- Retains the main bearing at the front of a robot's wrist and holds the shaft seal ahead of it.
- Datum: the housing's front face and the tool axis, positive forward.
- Housing: Ø112, eight M4 threads 8 mm deep on Ø101, the first at 22.5°.
- Bearing: outer ring Ø90, standing 6 mm proud of the face. It must be clamped endwise. The ring's face is 4.5 mm wide.
- Seal: 70 × 85 × 8, on a Ø70 shaft.
- A tool flange, Ø88, turns from 22 mm forward. A 3 mm zero slot at its lowest point needs a matching one here for a gauge blade.
- Load: 60 N hung 105 mm ahead of the bearing.
- Spatter outside, grease inside. 300 a year.

Everything here is round and on one axis, so it is turned from 6061 tube, Ø112 like the housing.

To clamp the bearing, the ring must touch it before it touches the housing. Its Ø90 recess is 5.8 mm deep for 6 mm of bearing, which leaves a 0.2 mm gap at the face. Liquid gasket fills it. The hanging load tilts the bearing with only 60 × 0.105 = 6.3 N m, about 75 N at the seal's diameter. Eight M4 screws clamp far harder than that.

Behind the seal the bore is Ø80, whose step presses on the bearing's outer ring. The front bore, Ø85 × 8, takes the seal.

The ring is 20.8 mm long and ends 1 mm short of the turning flange. The screw heads are sunk in Ø8 counterbores, with 13 mm left under them. A slot 3 mm wide and deep at the bottom is the zero mark.

CAD program (build123d, mm):

```python
"""Wrist ring.

z = 0 is the ring's rear face, 0.2 mm ahead of the housing's front face; z points forward and y up.
WRIST_FRONT, WRIST_RING_END, ROLLER_X and the housing's threads are given in the housing's own frame: x forward, from the wrist's bending axis, 112 mm behind the housing's front face.
"""

import math
from typing import NamedTuple
from build123d import *

WAYS = {"+X": (1, 0, 0), "-X": (-1, 0, 0), "+Y": (0, 1, 0), "-Y": (0, -1, 0), "+Z": (0, 0, 1), "-Z": (0, 0, -1)}
PITCH = {3: 0.5, 4: 0.7, 5: 0.8, 6: 1, 8: 1.25, 10: 1.5, 12: 1.75, 16: 2}
TAP_DRILL = {3: 2.5, 4: 3.3, 5: 4.2, 6: 5, 8: 6.8, 10: 8.5, 12: 10.2, 16: 14}
CLEAR = {3: 3.4, 4: 4.5, 5: 5.5, 6: 6.6, 8: 9, 10: 11, 12: 13.5, 16: 17.5}


def polar(radius, angle, about=(0, 0)):
    return about[0] + radius * math.cos(math.radians(angle)), about[1] + radius * math.sin(math.radians(angle))


def ring(diameter, count, start=0, about=(0, 0)):
    return [polar(diameter / 2, start + 360 * k / count, about) for k in range(count)]


def spot(way, level, point=(0, 0)):
    """A place on a face that looks along way, its z pointing out; point holds the other two coordinates in x, y, z order."""
    origin = list(point)
    origin.insert("XYZ".index(way[1]), level)
    return Location(Plane(origin, (0, 1, 0) if way[1] == "X" else (1, 0, 0), WAYS[way]))


class Holes(NamedTuple):
    """Like holes in one face: lead is the chamfer at the mouth; a thread's depth is its full-thread length, and fine its pitch if that is not the coarse one."""

    way: str
    level: float
    points: list
    d: float
    depth: float
    lead: float = 0
    thread: bool = False
    through: bool = False
    fine: float = 0

    def places(self, lift=0):
        return [spot(self.way, self.level, point) * Pos(0, 0, lift) for point in self.points]

    @property
    def pitch(self):
        return self.fine or PITCH[self.d]

    @property
    def tap_drill(self):
        return self.d - self.fine if self.fine else TAP_DRILL[self.d]

    @property
    def drilled(self):
        return self.depth if self.through or not self.thread else self.depth + math.ceil(3 * self.pitch)


def tapped(way, level, points, m, depth, through=False):
    return Holes(way, level, points, m, depth, thread=True, through=through)


def passing(way, level, points, d, depth, lead=0):
    return Holes(way, level, points, d, depth, lead, through=True)


class Notch(NamedTuple):
    """Half of an axis's zero mark: a slot in a face, from its open end inward. At zero one gauge blade enters both halves."""

    way: str
    level: float
    ends: list
    depth: float = 3
    width: float = 3


WRIST_D = 112
WRIST_FRONT = 112
WRIST_RING_GAP, WRIST_RING_END, WRIST_RING_GRIP = 0.2, 133, 13  # the gap lets the ring clamp the crossed roller bearing
WRIST_RING_LENGTH = WRIST_RING_END - WRIST_FRONT - WRIST_RING_GAP
CROSSED_ROLLER = (60, 90, 13)
SEAL_J6 = (70, 85, 8)
ROLLER_X = 105
FLANGE_D = 88
WRIST_RING_THREADS = tapped("+X", WRIST_FRONT, ring(101, 8, 22.5), 4, 8)


def contour(start, steps, lead=0.5, inside=False):
    """The (radius, z) outline through steps of (diameter, end), chamfered at each outer corner."""
    points, way = [], -1 if inside else 1
    for k, (d, end) in enumerate(steps):
        r = d / 2
        first = k == 0 or way * (d - steps[k - 1][0]) > 2 * lead
        last = k == len(steps) - 1 or way * (d - steps[k + 1][0]) > 2 * lead
        points += [(r - way * lead, start), (r, start + lead)] if first and lead else [(r, start)]
        points += [(r, end - lead), (r - way * lead, end)] if last and lead else [(r, end)]
        start = end
    return points


def turned(outside, inside=None, mode=Mode.ADD, axis="Z", centre=(0, 0)):
    """Revolves what lies between two (radius, length) outlines."""
    inside = inside or [(0, outside[0][1]), (0, outside[-1][1])]
    points = list(dict.fromkeys([*outside, *inside[::-1]]))
    place = spot("+" + axis, 0, centre)
    section = Face(Wire.make_polygon([(r, 0, z) for r, z in points]))
    revolve(section.moved(place), Axis(place), mode=mode)


def laid(sketch, axis, level):
    """The sketch's faces on the plane across axis; its two coordinates follow x, y, z order."""
    plane = {"X": Plane.YZ.offset(level), "Y": Plane.XZ.offset(-level), "Z": Plane.XY.offset(level)}[axis]
    return [face.moved(plane.location) for face in sketch.faces()]


def slab(sketch, axis, start, end, draft=0, mode=Mode.ADD, rounds=(0, 0)):
    """Extrudes a sketch from one level to another; with draft it narrows on the way; rounds are the radii of the edges at its two ends."""
    way = Vector(WAYS[("+" if end > start else "-") + axis])
    prisms = [Solid.extrude(face, way * abs(end - start)) for face in laid(sketch, axis, start)]
    if draft:
        parting = Plane(Vector(WAYS["+" + axis]) * start, z_dir=way)
        prisms = [prism.draft([face for face in prism.faces() if abs(face.normal_at().dot(way)) < 0.5], parting, draft) for prism in prisms]
    for level, radius in zip((start, end), rounds):
        prisms = [prism.fillet(radius, edges_on(prism, axis, level)) if radius else prism for prism in prisms]
    add(prisms, mode=mode)


def holes_alone(h, above=0):
    """The room that a group of Holes takes; above clears that much over their mouths."""
    r = h.d / 2
    wall = [(r + h.lead, above), (r + h.lead, 0), (r, -h.lead), (r, -h.depth)]
    if h.drilled > h.depth:
        wall += [(h.tap_drill / 2, -h.depth), (h.tap_drill / 2, -h.drilled)]
    points = list(dict.fromkeys([(0, above), *wall, (0, -h.drilled)]))
    cutter = Solid.revolve(Face(Wire.make_polygon([(x, 0, z) for x, z in points])), 360, Axis.Z)
    return [cutter.moved(place) for place in h.places()]


def cut(*groups):
    for holes in groups:
        add(holes_alone(holes), mode=Mode.SUBTRACT)


def sunk(feature):
    """The axis of a Notch, and the levels of its mouth and floor."""
    return feature.way[1], feature.level, feature.level - sum(WAYS[feature.way]) * feature.depth


def mark(*notches):
    for notch in notches:
        with BuildSketch(mode=Mode.PRIVATE) as slot:
            SlotCenterPoint([sum(pair) / 2 for pair in zip(*notch.ends)], notch.ends[0], notch.width)
        slab(slot.sketch, *sunk(notch), mode=Mode.SUBTRACT)


def edges_on(part, axis, level):
    """The outer edges of the flat faces that lie across axis at level."""
    across = getattr(Axis, axis)
    return [edge for face in part.faces().filter_by(across).filter_by_position(across, level - 0.01, level + 0.01) for edge in face.outer_wire().edges()]


WRIST_RING_OUTSIDE = contour(0, [(WRIST_D, WRIST_RING_LENGTH)])
WRIST_RING_INSIDE = contour(0, [(CROSSED_ROLLER[1], ROLLER_X + CROSSED_ROLLER[2] - WRIST_FRONT - WRIST_RING_GAP), (80, WRIST_RING_LENGTH - SEAL_J6[2]), (SEAL_J6[1], WRIST_RING_LENGTH)], inside=True)
WRIST_RING_SEATS = Holes("+Z", WRIST_RING_LENGTH, WRIST_RING_THREADS.points, 8, WRIST_RING_LENGTH - WRIST_RING_GRIP)
WRIST_RING_HOLES = passing("+Z", WRIST_RING_GRIP, WRIST_RING_THREADS.points, CLEAR[4], WRIST_RING_GRIP)
WRIST_RING_MARK = Notch("+Z", WRIST_RING_LENGTH, [(0, -WRIST_D / 2 - 4), (0, -FLANGE_D / 2 - 2)])

with BuildPart() as retainer:
    turned(WRIST_RING_OUTSIDE, WRIST_RING_INSIDE)
    cut(WRIST_RING_SEATS, WRIST_RING_HOLES)
    mark(WRIST_RING_MARK)

result = retainer.part
```
